When a small hoist's load lands, its ropes go slack and may jump out of the drum's grooves; this part has to prevent that. The drum is 60 mm in diameter, with 1 mm ropes that stand about 0.5 mm proud of it, between flanges of 78 mm that are 34 mm apart. Its axis lies 48 mm above a flat deck, which has two M4 threads for this part, 50 mm in front of the axis and 18 mm apart, midway between the flanges. The ropes leave on the rear side, from about 20 degrees above to 20 degrees below the horizontal, and a cover's wall stands 59.8 mm in front of the axis; the cover lifts off for service. This part must come off without removing the drum, to renew a rope. Ten a year, indoors.

The gap decides everything. The inner radius is 30.8 mm, so 0.8 mm remains over the bare drum, and a 1 mm rope can't climb onto the ridge between two grooves. The wound rope itself keeps about 0.3 mm. The foot's 4.5 mm holes give the M4 screws 0.25 mm of play each way, enough to open the gap in front to 1.05 mm, so a 0.3 mm strip is held between guard and wound rope there while the screws are tightened.

Such a fit asks for one milled piece, with the bore and foot true to each other; 6061-T6 cuts well. It is 33 mm wide, 0.5 mm clear of each flange, and 36 mm in outer radius, so it lies inside the flanges. At 32 mm each side gap would be as wide as the rope, and a slack end turn could slip up between guard and flange and jam. The screws' play lets the guard turn until it touches one flange, which would leave 1 mm at the other, so a 0.5 mm strip is held on each side as well while they are tightened.

It wraps half the drum, from 45 degrees above the rear to 45 degrees below the front. The ropes leave through the open half, and the guard draws off forward and upward. A leg runs down to an 8 mm foot with two M4 holes, 50 mm in front of the axis. The toe ends at 57 mm, clear of the cover. A 9 mm fillet stiffens the foot and still clears the screw heads.

The part in FreeCAD (millimetres):

```python
"""Rope guard. Lies between a drum's flanges, round half of it, so that a slack turn can't leave its groove; its origin lies on the drum's axis, in a side face of the guard; x points to the rear, y up."""

import math
import FreeCAD as App
import Part
from FreeCAD import Vector

CLEAR = {3: 3.4, 4: 4.5, 5: 5.5, 6: 6.6, 8: 9}
AXIS_H = 48  # of the drum's axis above the deck
DRUM_W = 34
HOOD_W, HOOD_IN, HOOD_OUT, HOOD_TOE, HOOD_FOOT, HOOD_SCREWS = DRUM_W - 1, 30.8, 36, 57, 8, (18, 50)  # the rope guard lies 0.3 off the wound rope, and 0.5 off each flange, so that no rope slips up beside it
Y = Vector(0, 1, 0)
Z = Vector(0, 0, 1)
SIDES = (-1, 1)


def holes(shape, d, points, depth, way=Z):
    """Holes that start at the points, in a face that looks along way."""
    return shape.cut([Part.makeCylinder(d / 2, depth, p, way * -1) for p in points])


HOOD_HOLES = [Vector(-HOOD_SCREWS[1], HOOD_FOOT - AXIS_H, (HOOD_W + side * HOOD_SCREWS[0]) / 2) for side in SIDES]

lip = HOOD_IN * math.sin(math.radians(45))
tip = HOOD_OUT * math.sin(math.radians(45))
foot_y = HOOD_FOOT - AXIS_H
fillet = 9
bend = fillet * (1 - math.sin(math.radians(45)))

outer_end = Vector(tip, tip, 0)
back = Vector(-HOOD_OUT, 0, 0)
fillet_top = Vector(-HOOD_OUT, foot_y + fillet, 0)
fillet_mid = Vector(-HOOD_OUT - bend, foot_y + bend, 0)
fillet_end = Vector(-HOOD_OUT - fillet, foot_y, 0)
toe_top = Vector(-HOOD_TOE, foot_y, 0)
toe_bottom = Vector(-HOOD_TOE, -AXIS_H, 0)
heel = Vector(-lip, -AXIS_H, 0)
inner_start = Vector(-lip, -lip, 0)
inner_end = Vector(lip, lip, 0)

outline = Part.Wire([
    Part.Arc(outer_end, Vector(-tip, tip, 0), back).toShape(),
    Part.LineSegment(back, fillet_top).toShape(),
    Part.Arc(fillet_top, fillet_mid, fillet_end).toShape(),
    Part.LineSegment(fillet_end, toe_top).toShape(),
    Part.LineSegment(toe_top, toe_bottom).toShape(),
    Part.LineSegment(toe_bottom, heel).toShape(),
    Part.LineSegment(heel, inner_start).toShape(),
    Part.Arc(inner_start, Vector(-lip, lip, 0), inner_end).toShape(),
    Part.LineSegment(inner_end, outer_end).toShape(),
])
guard = Part.Face(outline).extrude(Z * HOOD_W)
guard = holes(guard, CLEAR[4], HOOD_HOLES, HOOD_FOOT, Y)

result = guard
Part.show(result)
```
